- The floor of a six-rotor drone's frame, bonded on a plastic belly whose flat is 350 across. 60 a year.
- Datum: body axis, nose toward -x.
- Arm ribs at 30, 150, 210 and 330°: four 4 mm rivets each, 130.5 and 158.5 out, 15 either side of the arm. Full thrust pulls outward with 290 N per arm.
- Legs: four M4 each, at x ±15 and y 14 either side of ±144.5, shared with the ribs at ±90°. Hard landing: 330 N with 23 N m, or 68 N m on one skid end.
- Battery posts above and gimbal hangers below share four M4 on a 152 circle, at 45°.
- M3: (95, ±45), (149, ±45), (131, ±16), (139, ±38).
- Antennas, 6.35: (-80, -143), (80, 143). Button, M7: (-158, 0).
- Openings: 32 at the centre, where the gimbal's slip ring, 22 across, stands through the plate and sways on its dampers; 22 at (84, 0), for the cables' grommet.
- Electronics are taped over the middle, to about 105 out, and to 115 near 130°, where the control receiver lies.

Ribs, legs, battery and gimbal all meet on this plate, but most of the load enters near its rim, so a flat disc 340 across does the work. It is routed from sheet in one go with all its holes, which then need no fitting, and anodised. A laser would melt the edges of this alloy and leave fine cracks in them, also round the legs' screws.

The legs set the material. A landing on one skid end is worst: its 68 N m reaches the plate through two rows of screws 30 apart, with about 2,270 N on each row. That bends the sheet locally, so I use 7075-T6, 2 thick, for its high yield strength. The arms' 290 N, shared by four rivets, is mild beside it.

Six windows between the arms take out about 105 g. They start no closer than 84 from the axis, and most at 98 or more, so the taped electronics keep nearly all of their floor. Their corners have a 10 radius, so that no crack starts there. The bands left between them run straight out under the ribs and legs.

CAD program (CadQuery, mm):

```python
"""Deck."""

import math
import cadquery as cq

M3_CLEAR = 3.4
M4_CLEAR = 4.5


def ring(radius, count, first=0):
    angles = [math.radians(first + 360 * k / count) for k in range(count)]
    return [(radius * math.cos(a), radius * math.sin(a)) for a in angles]


def corners(x, y):
    return [(x, y), (-x, y), (-x, -y), (x, -y)]


ARMS = [30, 90, 150, 210, 270, 330]  # the first, third and fifth rotor turn anticlockwise
BELLY_Z = 314
WALL = 1.2
SMA_HOLE = 6.5  # SMA bulkhead socket, 1/4-36
WHIPS = [(-80, -143), (80, 143)]
DECK_Z, DECK_R, DECK_T = BELLY_Z + WALL, 170, 2
FRAME_HOLE = 4.2
POST_R = 76
POSTS = ring(POST_R, 4, 45)
GROMMET_X, GROMMET_D, WELL_D = 84, 22, 32  # the well takes the slip ring and drains the bay
BUTTON_X = -158
BUTTON_HOLE = 7.2
BOARD_X = 122
BOARD_HOLES = corners(27, 45)
SKID_Y = 214
SKID_Z = 14
SPLAY = 13
LEG_SPAN = (DECK_Z - SKID_Z) / math.cos(math.radians(SPLAY))
LEG_Y = SKID_Y - LEG_SPAN * math.sin(math.radians(SPLAY))
LEG_BOLTS = corners(15, 14)
FOOT_HOLES = [(LEG_Y + y, x) for x, y in LEG_BOLTS]  # in the ribs' feet: the legs' screws under the side arms, rivets under the others
BACK_BOLTS = [(x, side * y) for side in (-1, 1) for x, y in ((131, 16), (139, 38))]


def round_the_arms(spots, arms=ARMS):
    turns = [(math.cos(math.radians(a)), math.sin(math.radians(a))) for a in arms]
    return [(x * c - y * s, x * s + y * c) for c, s in turns for x, y in spots]


def foot_rivets():
    return round_the_arms(FOOT_HOLES, [a for a in ARMS if a % 90])


def floor_holes():
    """(diameter in the deck, spots)."""
    return [
        (M4_CLEAR, POSTS),
        (FRAME_HOLE, foot_rivets()),
        (M3_CLEAR, [(BOARD_X + x, y) for x, y in BOARD_HOLES]),
        (M4_CLEAR, [(x, side * LEG_Y + y) for side in (-1, 1) for x, y in LEG_BOLTS]),
        (M3_CLEAR, BACK_BOLTS),
        (SMA_HOLE, WHIPS),
        (BUTTON_HOLE, [(BUTTON_X, 0)]),
        (GROMMET_D, [(GROMMET_X, 0)]),
        (WELL_D, [(0, 0)]),
    ]


deck = cq.Workplane("XY").circle(DECK_R).extrude(DECK_T)

for a, inner, outer, wide in ((0, 102, 124, 56), (60, 98, 150, 72), (120, 116, 150, 72), (180, 84, 146, 72), (240, 98, 150, 72), (300, 98, 150, 72)):
    window = (
        cq.Workplane("XY")
        .center((inner + outer) / 2, 0)
        .rect(outer - inner, wide)
        .extrude(DECK_T)
        .edges("|Z")
        .fillet(10)
        .rotate((0, 0, 0), (0, 0, 1), a)
    )
    deck = deck.cut(window)

for d, spots in floor_holes():
    deck = deck.cut(cq.Workplane("XY").pushPoints(spots).circle(d / 2).extrude(DECK_T))

result = deck
```
